On the underside of a pool robot, dirty water enters through an opening in a steel floor plate and rises in a plastic duct. Clean water under suction surrounds that duct. We need the seal between the two.

Measured from the robot's centre (x right, y rear), the duct is based on a trapezium with corners at (±32, -62) and (±52, -12). At its lower edge the duct's wall lies 5.4 to 7.8 mm outside that line. The plate's opening lies 3.5 mm outside it, with corners of 10.5 mm radius. Screwed home, plate and wall stand 2 mm apart. The nearest screw boss is 9.4 mm across, at (±64, -2).

The pressure difference is up to about 17 kPa. The water is chlorinated or salted. The plate comes off only for repairs. We need 1,000 a year.

The gap is fixed at 2 mm and the pressure is low, so a soft flat ring does the job. I use closed-cell foam sheet, cut with a steel-rule die, which gives any outline in one stroke.

The sheet is 3 mm thick, so the 2 mm gap squeezes it by a third. That takes up unevenness in a long moulded edge without bowing the plate.

The inner edge follows the plate's opening exactly, so no foam hangs into the flow, and the fitter can line it up by eye when bonding it down. The ring is 7 mm wide. The duct's wall is only 2.4 mm thick there, so the foam reaches 1.9 mm inside it and 2.7 mm outside, and a plate that sits a millimetre off still seals. At the rear corners the ring passes the screw bosses with almost 6 mm to spare.

The model, in FreeCAD:

```python
"""Mouth gasket. Under the intake's wall, between the dirty water and the clean."""

import FreeCAD as App
import Part
from FreeCAD import Vector

INTAKE = [(-32, -62), (32, -62), (52, -12), (-52, -12)]
INTAKE_R = 6
BELL = 8
MOUTH_IN = 4.5
DUCT_GASKET_W = 7
DUCT_GASKET_T = 3


def outline(points, radius, grow=0):
    """A polygon with round corners, grown outward."""
    corners = [Vector(x, y, 0) for x, y in points]
    count = len(corners)

    # Outward normal of the side that leaves each corner, points anticlockwise
    normals = []
    for i in range(count):
        side = corners[(i + 1) % count] - corners[i]
        normals.append(Vector(side.y, -side.x, 0).normalize())

    r = radius + grow
    arcs = []
    for i in range(count):
        before, after = normals[i - 1], normals[i]
        middle = (before + after).normalize()
        centre = corners[i] - middle * (radius / middle.dot(before))
        arcs.append((centre + before * r, centre + middle * r, centre + after * r))

    edges = []
    for i in range(count):
        start, mid, end = arcs[i]
        edges.append(Part.Arc(start, mid, end).toShape())
        edges.append(Part.LineSegment(end, arcs[(i + 1) % count][0]).toShape())
    return Part.Face(Part.Wire(edges))


outer = outline(INTAKE, INTAKE_R + 1, BELL - MOUTH_IN + DUCT_GASKET_W)
inner = outline(INTAKE, INTAKE_R + 1, BELL - MOUTH_IN)
height = Vector(0, 0, DUCT_GASKET_T)
gasket = outer.extrude(height).cut(inner.extrude(height))

result = gasket
Part.show(result)
```
